One end of a cleaning roller turns on this short shaft, which stays in the tool's side plate when the roller is pulled off by hand. The roller is driven from its other end.

Datum: the inner face of a 608 bearing (8 × 22 × 7) in the side plate, distances measured toward the roller. The roller's plastic core begins at 4 mm. Its bore is 10.1 mm, and a slot 3.2 mm wide crosses its end, from 4 to 12 mm. The core floats endwise by 1.5 mm each way. On the bearing's far side a cover leaves 23 mm free. On its inner face lies a 2 mm plate with a 19 mm hole, which holds the outer ring in the side plate.

The roller turns at 1,000 rpm. If the whole tool rests on it over a sill, this end carries 21 N. Damp dust and hair get in. 800 a year.

Damp dust rules out plain steel, so I turn this from 10 mm bright stainless 303 bar, which machines easily and needs no coating.

The bar's own diameter fits the 10.1 mm bore. It reaches 36 mm into the core to keep the roller straight, and a 1 mm chamfer on the nose helps a cleaner find the bore.

The plastic must not rub on the shaft, so a 2.99 mm cross hole, 9 mm from the bearing, takes a solid pin that lies in the core's slot. Core and shaft then turn together and only the bearing runs. The slot's floor is 1.5 mm beyond the pin, which allows the end float. The hole is reamed, and a stainless 3 m6 pin 16 mm long is pressed in, which leaves at least 0.19 mm of play in the 3.2 mm slot. A spring pin would spare the reaming, but one of 3 mm is 3.3 to 3.5 mm across when free, and its ends open toward that outside the hole: they can be up to 0.3 mm too thick for the slot, and the roller then neither floats nor pulls off by hand.

The journal is 8.01 mm, a press fit, and the step up to 10 mm seats on the inner ring. Behind the bearing a groove 7.6 mm across and 0.9 mm wide takes a DIN 471 circlip, so pulling the roller off can't draw the shaft out.

The part in CadQuery (millimetres):

```python
"""Idler stub. Z runs along the shaft, outward from the middle of the tool: the bearing's inner face lies at z = 179, and the roller below that."""

import cadquery as cq

B608 = (8, 22, 7)
LEAD_IN = 1
HOOD_X = 179
SHAFT_D = 10
JOURNAL = B608[0] + 0.01
STUB_IN = 40
CLIP_GROOVE, CLIP_SLOT, CLIP_EDGE, CLIP_Z = 7.6, 0.9, 0.6, HOOD_X + B608[2]  # DIN 471 for 8 mm, behind each inner ring
DOG_HOLE = 2.99  # reamed; a solid 3 m6 pin is pressed in
DOG_Z = 170
STUB_NOSE = [(SHAFT_D / 2 - LEAD_IN, HOOD_X - STUB_IN), (SHAFT_D / 2, HOOD_X - STUB_IN + LEAD_IN)]
STUB_SEAT = [
    (SHAFT_D / 2, HOOD_X),
    (JOURNAL / 2, HOOD_X),
    (JOURNAL / 2, CLIP_Z),
    (CLIP_GROOVE / 2, CLIP_Z),
    (CLIP_GROOVE / 2, CLIP_Z + CLIP_SLOT),
    (JOURNAL / 2, CLIP_Z + CLIP_SLOT),
    (JOURNAL / 2, CLIP_Z + CLIP_SLOT + CLIP_EDGE),
    (JOURNAL / 2 - 0.3, CLIP_Z + CLIP_SLOT + CLIP_EDGE + 0.3),
]

profile = STUB_NOSE + STUB_SEAT
shaft = (
    cq.Workplane("XZ")
    .polyline([(0, profile[0][1]), *profile, (0, profile[-1][1])])
    .close()
    .revolve(360, (0, 0), (0, 1))
)
dog_hole = cq.Workplane("YZ", origin=(0, 0, DOG_Z)).circle(DOG_HOLE / 2).extrude(SHAFT_D, both=True)

result = shaft.cut(dog_hole)
```
